Positions are measured along the axis from the worm wheel's middle.
- Carries a worm wheel rim and turns two arms, one at each end.
- Torque: 500 N m driving, 2,000 N m holding; either arm may take all of it. No play is allowed between wheel and arms.
- Rim: 70 mm bore, 34 mm wide, with a recess 99.5 mm across and 10 mm deep in one face. Eight M8 screws and four 8 mm pins on an 86 mm circle.
- Two taper roller bearings, 55 mm bore, 23 mm wide, inner faces at ±22.
- Two seals for a 52 mm shaft, from ±50.5 to ±58.5.
- Arms: 25 mm thick, from ±62.5 to ±87.5, each with a 40 mm square opening and its own clamp.
- Runs in oil up to 95 °C. 300 a year.

A separate wheel hub would need a key or spline, and that would add play. So the wheel's flange is part of the shaft: 99 mm across, 10 mm thick, beside a 69.96 mm seat that centres the rim.

I turn it from quenched and tempered 42CrMo4 bar, then mill the 39.9 mm squares. Their corners are turned to 48 mm, so seals and bearings slide over them. With 2,000 N m on one square the torsion is about 155 MPa.

Outward from the flange the diameters only fall: 55.02 mm for the bearing, 52 for the seal, 48 at the square. The bearing therefore passes the seal's land without scratching it. Cones of 30° lead the seal lip on. Journals and lands are induction hardened and ground between centres, and the M10 holes in the ends have wide mouths that serve as those centres.

CAD program (build123d, mm):

```python
"""Output shaft. One piece with the wheel's flange, so that nothing has play between the teeth and the arms."""

import math
from build123d import *

PITCH = {3: 0.5, 4: 0.7, 5: 0.8, 6: 1, 8: 1.25, 10: 1.5, 12: 1.75, 16: 2}
CORE = {3: 2.5, 5: 4.2, 6: 5, 8: 6.8, 10: 8.5, 12: 10.2, 16: 14}
DRILL_POINT = 140
LEAD_IN = 0.5  # chamfer of hole mouths, bores and spigots
TAP_RUN_OUT = 2  # pitches of drilled hole under a blind thread
PILOT_PLAY = 0.04
SEAT_GRIP = 0.02
OUTPUT_BEARING = dict(bore=55, od=90, t=23, b=23, cup=17.5, corner=1.5, roller=8.6, count=24, angle=15.17, lean=13.59, apex=-141.1, reach=156.3)  # 32011
OUTPUT_SEAL = (52, 72, 8)
SEAL_LEAD_IN = 30  # degrees, from a diameter that the lip passes freely, as in DIN 3760
CONE_Y, ARM_Y, SHAFT_Y = 22, 62.5, 90  # bearing shoulder, start of the square, end
SQUARE, SQUARE_ROUND, SQUARE_PLAY = 40, 48, 0.1
SHAFT_M10_DEPTH, SHAFT_CENTRE = 20, 2.5
WHEEL_W = 34
HUB_D, HUB_FLANGE_D, HUB_FLANGE_T = 70, 99, 10  # the wheel's seat is part of the shaft
HUB_FACE = WHEEL_W / 2 - HUB_FLANGE_T
RIM_CIRCLE = 86
RIM_PIN = dict(d=8, length=20, wall=1.5, taper=1.8, slot=1)  # ISO 8752, in drilled holes
CUP_Y = CONE_Y + OUTPUT_BEARING["t"]


def polar(radius, angle):
    return radius * math.cos(math.radians(angle)), radius * math.sin(math.radians(angle))


def bolt_circle(diameter, count, start=0):
    return [polar(diameter / 2, start + 360 * k / count) for k in range(count)]


def broken(steps):
    """A turned contour of (diameter, z) corners; a third number chamfers that corner."""
    points = []
    for k, (d, z, *size) in enumerate(steps):
        if not size:
            points.append((d, z))
            continue
        for other in (steps[k - 1], steps[(k + 1) % len(steps)]):
            run = math.hypot((other[0] - d) / 2, other[1] - z)
            points.append((d + (other[0] - d) * size[0] / run, z + (other[1] - z) * size[0] / run))
    return points


def section(steps):
    """Half the section of a turned piece, to be revolved about z."""
    return Face(Wire.make_polygon([(d / 2, 0, z) for d, z in broken(steps)]))


def point_length(d):
    return d / 2 / math.tan(math.radians(DRILL_POINT / 2))


def drill_depth(size, depth):
    return depth + TAP_RUN_OUT * PITCH[size]


def revolved(steps):
    return Solid.revolve(section(steps), 360, Axis.Z)


def tapped(size, depth, mouth=LEAD_IN, floor=None):
    """A blind thread below z = 0, with its core hole and the drill's point, or a flat floor at that depth."""
    core, end = CORE[size], floor or drill_depth(size, depth)
    return revolved([(0, 0), (size + 2 * mouth, 0), (size, -mouth), (size, -depth), (core, -depth), (core, -end), (0, -(floor or end + point_length(core)))])


def through(d, length, top=LEAD_IN, bottom=LEAD_IN):
    """A through hole from z = 0 down, with chamfered mouths."""
    upper = [(d + 2 * top, 0), (d, -top)] if top else [(d, 0)]
    lower = [(d, bottom - length), (d + 2 * bottom, -length)] if bottom else [(d, -length)]
    return revolved([(0, 0), *upper, *lower, (0, -length)])


def lead_in_length(land, start):
    return (land - start) / 2 / math.tan(math.radians(SEAL_LEAD_IN))


RIM_PINS = bolt_circle(RIM_CIRCLE, 4)
RIM_SCREWS = bolt_circle(RIM_CIRCLE, 4, 30) + bolt_circle(RIM_CIRCLE, 4, 60)
JOURNAL_D, LAND_D, RIM_SEAT_D = OUTPUT_BEARING["bore"] + SEAT_GRIP, OUTPUT_SEAL[0], HUB_D - PILOT_PLAY
LAND_START, LAND_END = CUP_Y + lead_in_length(JOURNAL_D, LAND_D), ARM_Y - lead_in_length(LAND_D, SQUARE_ROUND)
SHAFT_END = [(JOURNAL_D, CONE_Y), (JOURNAL_D, CUP_Y), (LAND_D, LAND_START), (LAND_D, LAND_END), (SQUARE_ROUND, ARM_Y), (SQUARE_ROUND, SHAFT_Y, 1), (0, SHAFT_Y)]
SHAFT_HUB = [(RIM_SEAT_D, -CONE_Y, 1), (RIM_SEAT_D, HUB_FACE), (HUB_FLANGE_D, HUB_FACE, LEAD_IN), (HUB_FLANGE_D, WHEEL_W / 2, LEAD_IN), (HUB_D, WHEEL_W / 2), (HUB_D, CONE_Y, 1)]
SHAFT = [(d, -z, *c) for d, z, *c in reversed(SHAFT_END)] + SHAFT_HUB + SHAFT_END

with BuildPart() as shaft:
    revolve(section(SHAFT))
    for points, d in ((RIM_SCREWS, 8), (RIM_PINS, RIM_PIN["d"])):
        with Locations(*[(x, y, WHEEL_W / 2) for x, y in points]):
            add(through(d, HUB_FLANGE_T, 0, 0), mode=Mode.SUBTRACT)
    for end in (Plane.XY, Plane.XY.rotated((180, 0, 0))):
        with BuildSketch(end.offset(ARM_Y)):
            Circle(HUB_D / 2)
            Rectangle(SQUARE - SQUARE_PLAY, SQUARE - SQUARE_PLAY, mode=Mode.SUBTRACT)
        extrude(amount=SHAFT_Y - ARM_Y, mode=Mode.SUBTRACT)
        with Locations(end.offset(SHAFT_Y)):
            add(tapped(10, SHAFT_M10_DEPTH, SHAFT_CENTRE), mode=Mode.SUBTRACT)

result = shaft.part
```
